The lever of a foot pump must rise by itself after each tread. Design the spring that lifts it.

Everything is measured from the hinge axis, with the lever folded. The hinge pin is 6 mm thick. A fixed tie rod, also 6 mm, lies 44 mm toward the pedal at 10 degrees above the horizontal. Two lever arms, 3 mm thick with inner faces 67 mm apart, can be lifted from below, 58 mm from the hinge at 30 degrees above the horizontal; outside them 8 mm are free. The floor is 7.5 mm below the hinge axis.

The lever swings from 2 degrees below this position to 58 degrees above it. The spring must still give 0.9 N m at the top and no more than 3.5 N m folded. It must lift both arms evenly, stay in place by itself and survive damp storage in the folded state. 200,000 a year.

A torsion spring round the hinge pin needs no room elsewhere. To lift evenly it has two coils, wound from one wire: a loop in the middle hooks over the tie rod, and each end passes under an arm and turns up outside it, so that it can't slip off.

The floor limits the coil to a radius of 7.5 mm. With 2.4 mm spring wire on a mean radius of 5.6 mm it takes 6.8 mm, and the 8.8 mm bore is too wide to bind on the pin. The legs pull the coil up against the pin's underside, away from the floor. A coil this small needs many turns to be soft enough over 60 degrees. There are about 9.5 on each side, which nearly fill the width between the arms.

Each coil is wound up by 91 degrees when folded. Together they give about 2.9 N m there and 1.1 N m at the top. The stress folded is 1,450 N mm / 1.36 mm³ = 1,070 MPa. The wire is bent, stress relieved and powder coated.

CAD program (CadQuery, mm):

```python
"""Return spring, drawn folded and wound up; free, its outer legs stand 91 degrees higher.

The origin is on the floor, 7.5 mm below the hinge axis and midway between the arms.
The pedal lies toward -X, and Z points up.
"""

from math import asin, atan2, cos, degrees, dist, radians, sin, tan
import cadquery as cq


def at(start, rise, along, across=0):
    """The (x, z) that lies along a line which rises toward the pedal, and across above that line."""
    a = radians(rise)
    return start[0] - along * cos(a) + across * sin(a), start[1] + along * sin(a) + across * cos(a)


def bearing(start, end):
    """The rise of the line from start to end."""
    return degrees(atan2(end[1] - start[1], start[0] - end[0]))


def xz(point, y=0):
    return cq.Vector(point[0], y, point[1])


def bent_leg(points, radii):
    """The edges of a polyline with its inner corners rounded."""
    edges, start = [], points[0]
    for before, corner, after, r in zip(points, points[1:], points[2:], radii):
        to, on = (corner - before).normalized(), (after - corner).normalized()
        setback = r * tan(to.getAngle(on) / 2)
        bend_start, bend_end = corner - to * setback, corner + on * setback
        edges += [cq.Edge.makeLine(start, bend_start), cq.Edge.makeTangentArc(bend_start, to, bend_end)]
        start = bend_end
    return edges + [cq.Edge.makeLine(start, points[-1])]


RAIL_W = 15
RAIL_RISE = 10
HINGE = (0, RAIL_W / 2)
TIE = at(HINGE, RAIL_RISE, 44)
PIN_D = 6
ARM_W, ARM_RISE, ARM_L, ARM_FALL, ARM_EYE = 18, 41, 94.5, 7, 6.5
TAIL_SLANT = 1.3  # keeps the arm's tail off the floor when the lever is up
CROWN = at(HINGE, ARM_RISE, ARM_L)
ARM_MITRE = ARM_W / 2 * tan(radians(ARM_RISE + ARM_FALL) / 2)
# the arm's underside from its tail to its bend, before rounding
ARM = [at(HINGE, ARM_RISE, -ARM_EYE - TAIL_SLANT / 2, -ARM_EYE), at(CROWN, -ARM_FALL, ARM_MITRE, -ARM_W / 2)]
WIRE, WIRE_R, COIL_R, COIL_PITCH, COIL_TURNS, COIL_Y = 2.4, 4, 5.6, 2.7, 9, 6.2
LOOP_WRAP, HOOK_AT, HOOK_SAG, HOOK_Y, HOOK_L = 70, 58, 2.1, 39.9, 13


def spring_half():
    """The wire's centre line, from the middle of the loop to the tip of the far hook: leg, coil, leg."""
    wrap = (PIN_D + WIRE) / 2
    low = RAIL_RISE + degrees(asin((COIL_R + wrap) / dist(HINGE, TIE)))
    edge = bearing(ARM[0], ARM[-1])
    hook = at(ARM[0], edge, HOOK_AT + ARM_EYE, -WIRE / 2 - HOOK_SAG)
    high = bearing(HINGE, hook) - degrees(asin(COIL_R / dist(HINGE, hook)))
    turns = COIL_TURNS + (180 + low - high) / 360
    outer = COIL_Y + turns * COIL_PITCH
    bow = at(TIE, low, wrap * tan(radians(LOOP_WRAP / 2)), wrap)
    loop = at(bow, low - LOOP_WRAP, 10)
    entry = xz(at(HINGE, low, 0, -COIL_R), COIL_Y)
    base_leg = bent_leg([xz(loop), xz(loop, COIL_Y), xz(bow, COIL_Y), entry], [WIRE_R, wrap])

    # the coil is made of equal lengths, one after the other
    centre = xz(HINGE, COIL_Y)
    coil_base = cq.Location(cq.Plane(origin=centre, xDir=entry - centre, normal=(0, 1, 0)))
    part = turns / COIL_TURNS
    turn = cq.Wire.makeHelix(COIL_PITCH, part * COIL_PITCH, COIL_R, lefthand=True).Edges()[0]
    coil = [
        turn.moved(coil_base * cq.Location((0, 0, k * part * COIL_PITCH), (0, 0, 1), -360 * k * part))
        for k in range(COIL_TURNS)
    ]

    arm_leg = bent_leg(
        [coil[-1].endPoint(), xz(hook, outer), xz(hook, HOOK_Y), xz(at(hook, 0, 0, HOOK_L), HOOK_Y)],
        [WIRE_R, WIRE_R],
    )
    return base_leg, coil, arm_leg


base_leg, coil, arm_leg = spring_half()
path = cq.Wire.assembleEdges([*base_leg, *coil, *arm_leg])
spring = (
    cq.Workplane("ZX", origin=base_leg[0].startPoint().toTuple())
    .circle(WIRE / 2)
    .sweep(path, transition="transformed")
    .mirror("XZ", union=True)
)

result = spring
```
